Wanted: one finger screw that serves two small clamps on a laboratory tool holder, 400 a year. Lengths run from the face under the screw's head, with the clamp tight.

- Clamp A: a 1.6 mm strap with a 2.7 mm hole, then a 2.2 mm gap with a light spring of 2.8 mm inside diameter, then an M2.5 thread through a 2.9 mm plate. Another part lies flat against the plate's far side, so the screw must not come out there.
- Clamp B: a 0.8 mm leaf with a 2.7 mm hole, a 2.6 mm gap, then an M2.5 thread through a 4 mm block.
- Both are tightened and loosened by finger many times a day, with up to 20 N at the rim.
- Salt solution drips on it.
- It hangs on a delicate slide, so it should be small.

Clamp A decides the length. Strap and gap take 3.8 mm, and the plate ends at 6.7 mm. A 6.5 mm shank fills 2.7 mm of the thread and stops 0.2 mm short of the part behind. In clamp B the same screw gets 3.1 mm of thread, so one piece serves both.

The head is 6 mm across and 4.2 mm high, with 24 shallow flutes for the fingers. At 20 N it gives 60 N mm, or about 120 N of pull in an M2.5 thread. The 1.9 mm relief under the head then sees about 42 MPa from the pull. About half the torque, 30 N mm, also twists it, which adds 22 MPa of shear and makes about 57 MPa together. C360 yields at 124 MPa even when annealed, so the neck holds.

It is turned from C360 brass, which threads cleanly, then fluted and chrome-plated against salt. The head's underside is flat and bears directly on strap or leaf, with no loose washer to drop.

CAD program (build123d, mm):

```python
"""Clamp screw."""

from dataclasses import dataclass
from build123d import *

ON_FACE = (Align.CENTER, Align.CENTER, Align.MIN)
PITCH = {1.6: 0.35, 2: 0.4, 2.5: 0.45, 3: 0.5}  # ISO metric coarse
EDGE = 0.3  # broken edges and lead-ins


def outline(plane, points):
    """A sketch through the corners (u, v); a third number rounds that corner."""
    with BuildSketch() as flat:
        Polygon(*[p[:2] for p in points], align=None)
        for u, v, radius in (p for p in points if len(p) == 3):
            fillet(flat.vertices().sort_by_distance((u, v, 0))[0], radius)
    return plane * flat.sketch


def turned(profile, mode=Mode.ADD):
    """A round body about z, from its (diameter, z) corners."""
    corners = [(0, profile[0][1]), *[(d / 2, z) for d, z in profile if d], (0, profile[-1][1])]
    revolve(outline(Plane.XZ, corners), Axis.Z, mode=mode)


def band(d, z0, z1, low=EDGE, high=EDGE):
    """Profile corners of one diameter, with a chamfer at each end that has one."""
    return [*([(d - 2 * low, z0), (d, z0 + low)] if low else [(d, z0)]), *([(d, z1 - high), (d - 2 * high, z1)] if high else [(d, z1)])]


@dataclass(frozen=True)
class Stud:
    """An outside thread along z from a shoulder to its tip, with a relief at the shoulder."""

    d: float
    pitch: float
    shoulder: float
    tip: float

    @property
    def relief(self):
        return max(2 * self.pitch, 1)

    @property
    def root(self):
        return round(self.d - 1.3 * self.pitch, 1)

    @property
    def start(self):
        return self.shoulder + (self.relief if self.tip > self.shoulder else -self.relief)

    @property
    def profile(self):
        lead = (self.d - self.root) / 2
        if self.tip > self.shoulder:
            return band(self.root, self.shoulder, self.start, 0, 0) + band(self.d, self.start, self.tip, 0, lead)
        return band(self.d, self.tip, self.start, lead, 0) + band(self.root, self.start, self.shoulder, 0, 0)


@dataclass(frozen=True)
class Grip:
    """A band round z with straight, round-bottomed flutes."""

    d: float
    low: float
    high: float
    flutes: int
    flute_d: float = 1
    depth: float = 0.14

    @property
    def circle(self):
        """Radius of the flutes' axes."""
        return (self.d + self.flute_d) / 2 - self.depth

    def band(self, low=EDGE, high=EDGE):
        return band(self.d, self.low, self.high, low, high)


def fluted(grip):
    with Locations((0, 0, grip.low)), PolarLocations(grip.circle, grip.flutes):
        Cylinder(grip.flute_d / 2, grip.high - grip.low, align=ON_FACE, mode=Mode.SUBTRACT)


CLAMP_SCREW_STUD = Stud(2.5, PITCH[2.5], 0, -6.5)
CLAMP_SCREW_HEAD = Grip(6, 0, 4.2, 24)
CLAMP_SCREW_PROFILE = CLAMP_SCREW_STUD.profile + CLAMP_SCREW_HEAD.band()

with BuildPart() as part:
    turned(CLAMP_SCREW_PROFILE)
    fluted(CLAMP_SCREW_HEAD)

result = part.part
```
